A brush motor lies on top of a sloping hood and needs a cover against spray, sun and knocks. Datum: below the middle of the brush's axis, at glass level; x along the brush, y toward the robot's middle, z up.

- Motor: 57 mm across, axis at y 0, z 190, from x −156 to 12, then a 30 mm coupling to x 67.
- Hood: one slope falls from (y 42, z 163) to (122, 122), the other from (−70, 148) to (−123, 85). M5 inserts sit at (62, 153) and (−84, 132), each at x −165 and 46.
- Two end plates, 8 mm thick, will be cut to your section and centred at x −191 and 74. M4 screws go into their edges.
- A sensor lead, in an 8 mm grommet, enters at x −20 on the outer side.
- A hose arm sweeps over at z 308.

The motor is sealed. 100 a year.

The motor is sealed already, so the cover only has to shed water and take knocks. One folded sheet of 1.5 mm 5052 does that, laser-cut and powder coated.

Its section has five facets: a foot on each slope of the hood, two walls, and a roof. The roof falls about 24 degrees toward the outer side, so water runs off. It passes 2.4 mm above the motor, and its high edge stays near z 240, well below the hose arm. The outer wall stands farther off and leaves room for the leads.

At 273 mm long the cover ends flush with the outer faces of the two end plates. Five M4 screws into each plate stiffen the thin sheet, so it needs no folded ends. The feet have 6.5 mm holes for M5 and the plates' screws 5 mm for M4, which takes up the scatter of four bends. The grommet's hole is low in the outer wall.

CAD program (CadQuery, mm):

```python
"""Motor cover."""

import cadquery as cq

CLEAR = {3: 3.4, 4: 4.5, 5: 5.5, 6: 6.6, 8: 9, 10: 11}  # ISO 273 clearance holes
HOOD = [(122, 96), (122, 122), (42, 163), (-70, 148), (-123, 85), (-123, 56)]
INNER_LIP, INNER_SLOPE, ROOF, OUTER_SLOPE, OUTER_LIP = range(5)
SENSOR_LEAD_X = -20
GROMMET_HOLE = 8
SENSOR_WAY_AT = 41
MOTOR_COVER_XS, MOTOR_COVER_T, MOTOR_COVER_TOP, BULKHEAD_T = (-195, 78), 1.5, [(31, 238), (-55, 199)], 8
MOTOR_COVER_FEET = [(facet, along, x) for facet, along in ((INNER_SLOPE, 67), (OUTER_SLOPE, 21)) for x in (-165, 46)]
BULKHEAD_SCREWS = [(1, 16), (1, 58), (2, 22), (2, 44), (3, 12)]  # facet of the cover, and how far along it


def shifted(line, distance):
    """The line moved to its right."""
    points = [cq.Vector(*p) for p in line]
    normals = [(b - a).normalized().cross(cq.Vector(0, 0, 1)) for a, b in zip(points, points[1:])]
    moved = [p + (m + n) * (distance / (1 + m.dot(n))) for p, m, n in zip(points, normals[:1] + normals, normals + normals[-1:])]
    return [(p.x, p.y) for p in moved]


def along(line, facet, distance):
    a, b = cq.Vector(*line[facet]), cq.Vector(*line[facet + 1])
    p = a + (b - a).normalized() * distance
    return p.x, p.y


def on(line, facet, distance, x=0):
    """A place on a facet of a section that runs along x: z points out of the facet."""
    (y0, z0), (y1, z1) = line[facet], line[facet + 1]
    return cq.Plane(origin=(x, *along(line, facet, distance)), xDir=(1, 0, 0), normal=(0, z1 - z0, y0 - y1))


def bend(sheet, corners, r):
    """Round the edges that run along x through the corners (y, z) of the section."""
    middles = [cq.Vector(sum(MOTOR_COVER_XS) / 2, *corner) for corner in corners]
    return sheet.edges("|X").filter(lambda e: any((e.Center() - m).Length < 0.01 for m in middles)).fillet(r)


def pierce(sheet, places, d, depth):
    for plane in places:
        sheet = sheet.cut(cq.Workplane(plane).circle(d / 2).extrude(depth, both=True))
    return sheet


MOTOR_COVER = [along(HOOD, INNER_SLOPE, 56), along(HOOD, INNER_SLOPE, 82), *MOTOR_COVER_TOP, along(HOOD, OUTER_SLOPE, 6), along(HOOD, OUTER_SLOPE, 32)]
BULKHEAD_XS = (MOTOR_COVER_XS[0] + BULKHEAD_T / 2, MOTOR_COVER_XS[1] - BULKHEAD_T / 2)
SENSOR_WAY = on(MOTOR_COVER, 3, SENSOR_WAY_AT, SENSOR_LEAD_X)

# the folded sheet: the feet bend one way, the two top corners the other
near, far = MOTOR_COVER, shifted(MOTOR_COVER, MOTOR_COVER_T)
cover = (
    cq.Workplane("YZ")
    .workplane(offset=MOTOR_COVER_XS[0])
    .polyline(near + far[::-1])
    .close()
    .extrude(MOTOR_COVER_XS[1] - MOTOR_COVER_XS[0])
)
cover = bend(cover, [far[1], near[2], near[3], far[4]], MOTOR_COVER_T)
cover = bend(cover, [near[1], far[2], far[3], near[4]], 2 * MOTOR_COVER_T)

cover = pierce(cover, [on(HOOD, *foot) for foot in MOTOR_COVER_FEET], CLEAR[5] + 1, MOTOR_COVER_T)
cover = pierce(cover, [on(MOTOR_COVER, *screw, x) for x in BULKHEAD_XS for screw in BULKHEAD_SCREWS], CLEAR[4] + 0.5, MOTOR_COVER_T)
cover = pierce(cover, [SENSOR_WAY], GROMMET_HOLE, MOTOR_COVER_T)

result = cover
```
